At the end of a 20 kg robot arm, grippers bolt to a face to ISO 9409-1-50-4-M6: four M6 threads and a 6 mm dowel hole on a 50 mm circle, round a recess 31.5 mm wide and 6 deep. The part that offers this face is driven by the last reducer. Its output, the datum, is 62 mm across with eight M4 threads on a 46 mm circle and up to 107 N m. The housing's rim lies 1 mm behind that face, with a 90.5 mm bore that should be shielded from dust. The reducer's case, 77 mm across, begins 3 mm behind the datum, and hose and cable come through a hollow shaft with a 14 mm bore. Air and signals leave through a sealed connector with an M18 × 1 thread, 12 mm long, fitted from the tool side. The tool face may lie up to 60 mm from the datum; 200 a year.

Two bolt circles of nearly the same size, 46 and 50 mm, have to share one part. I turn it from 6061-T6 and mill and drill the holes, then anodise it against wear from tool changes.

The M4 screws are turned by 22.5° against the M6 threads and dowel, so their 8 mm counterbores pass between them. Heads seat 19 mm below the face, leaving 22 mm of metal under them. To drive 107 N m by friction, each screw must clamp 107 / (0.023 × 8 × 0.15) = 3.9 kN, which an M4 of class 12.9 can do.

A 2 mm deep recess centres the part on the output. The rim round it reaches into the housing's mouth, so dust has to turn a corner. The M18 thread starts at the floor of the tool face's recess, and a 14 mm bore leads on to the hollow shaft. The tool face ends up 41 mm from the datum.

The model, in CadQuery:

```python
"""Tool flange. The reducer's output face, the datum, lies at z = 4; the tool face lies at z = -37 and looks down."""

import cadquery as cq

TOOL_D, TOOL_LENGTH = 84, 37
TOOL_PCD, TOOL_RECESS, TOOL_RECESS_DEPTH, TOOL_DOWEL, TOOL_BORE = 50, 31.5, 6, 6, 14  # ISO 9409-1-50-4-M6
TOOL_THREAD = (18, 1)
TOOL_SOCKET = 12

RADIUS = 50  # of the barrel
BAND = 10  # width of the seam ring
SPIGOT = 43.5  # radius of what enters a socket
OUTPUT_D, OUTPUT_PCD, OUTPUT_COUNT = 62, 46, 8  # the reducer's output: diameter, bolt circle, count
LIP = BAND / 2 - 1  # end of a socket, and the reducer's output face

PITCH = {6: 1}
CLEARANCE = {4: 4.5}
DRILL_POINT = 0.3  # height of a 118 degree point, by the diameter

TOOL_FLOOR = TOOL_RECESS_DEPTH - TOOL_LENGTH
TOOL_SEAT = 22  # length of the tool flange under its screws' heads


def drill(d, depth, pitch=0):
    """A blind hole below the origin, with its drill point; one with a pitch is tapped."""
    core = d - pitch
    drill_depth = depth + 3 * pitch
    points = [(0, 0), (d / 2, 0), (d / 2, -depth)]
    if pitch:
        points += [(core / 2, -depth), (core / 2, -drill_depth)]
    points.append((0, -drill_depth - DRILL_POINT * core))
    return cq.Workplane("XZ").polyline(points).close().revolve(360, (0, 0, 0), (0, 1, 0)).val()


outline = [
    (TOOL_BORE / 2, TOOL_FLOOR),
    (TOOL_RECESS / 2, TOOL_FLOOR),
    (TOOL_RECESS / 2, -TOOL_LENGTH),
    (TOOL_D / 2 - 2, -TOOL_LENGTH),
    (TOOL_D / 2 - 2, -16),
    (TOOL_D / 2, -14),
    (TOOL_D / 2, -5),
    (RADIUS - 1, 0),
    (RADIUS - 1, LIP),
    (SPIGOT, LIP),
    (SPIGOT, LIP + 2),
    (OUTPUT_D / 2, LIP + 2),
    (OUTPUT_D / 2, LIP),
    (TOOL_BORE / 2, LIP),
]
inner = cq.selectors.RadiusNthSelector(0)
outer = cq.selectors.RadiusNthSelector(-1)

flange = cq.Workplane("XZ").polyline(outline).close().revolve(360, (0, 0, 0), (0, 1, 0))
flange = flange.faces("<Z").edges(inner).chamfer(0.5)
flange = flange.faces("<Z").edges(outer).chamfer(1)
flange = flange.faces(">Z").edges(inner).chamfer(0.5)
flange = flange.edges(outer).edges(">Z").chamfer(0.3)

# planes that look down, out of the tool face and out of the recess's floor
tool_face = cq.Workplane(cq.Plane(origin=(0, 0, -TOOL_LENGTH), xDir=(1, 0, 0), normal=(0, 0, -1)))
recess_floor = cq.Workplane(cq.Plane(origin=(0, 0, TOOL_FLOOR), xDir=(1, 0, 0), normal=(0, 0, -1)))

# screws to the reducer's output
flange = (
    flange.copyWorkplane(tool_face)
    .polarArray(OUTPUT_PCD / 2, 180 / OUTPUT_COUNT, 360, OUTPUT_COUNT)
    .cboreHole(CLEARANCE[4], 8, TOOL_LENGTH + LIP - TOOL_SEAT)
)

# the tool's threads and dowel
thread = drill(6, 12, PITCH[6])
dowel = drill(TOOL_DOWEL, 9)
flange = (
    flange.copyWorkplane(tool_face)
    .polarArray(TOOL_PCD / 2, 45, 360, 4)
    .cutEach(lambda loc: thread.moved(loc), True)
)
flange = (
    flange.copyWorkplane(tool_face)
    .pushPoints([(TOOL_PCD / 2, 0)])
    .cutEach(lambda loc: dowel.moved(loc), True)
)

# the tool's port
port = drill(TOOL_THREAD[0], TOOL_SOCKET + 2, TOOL_THREAD[1])
flange = (
    flange.copyWorkplane(recess_floor)
    .pushPoints([(0, 0)])
    .cutEach(lambda loc: port.moved(loc), True)
)

result = flange
```
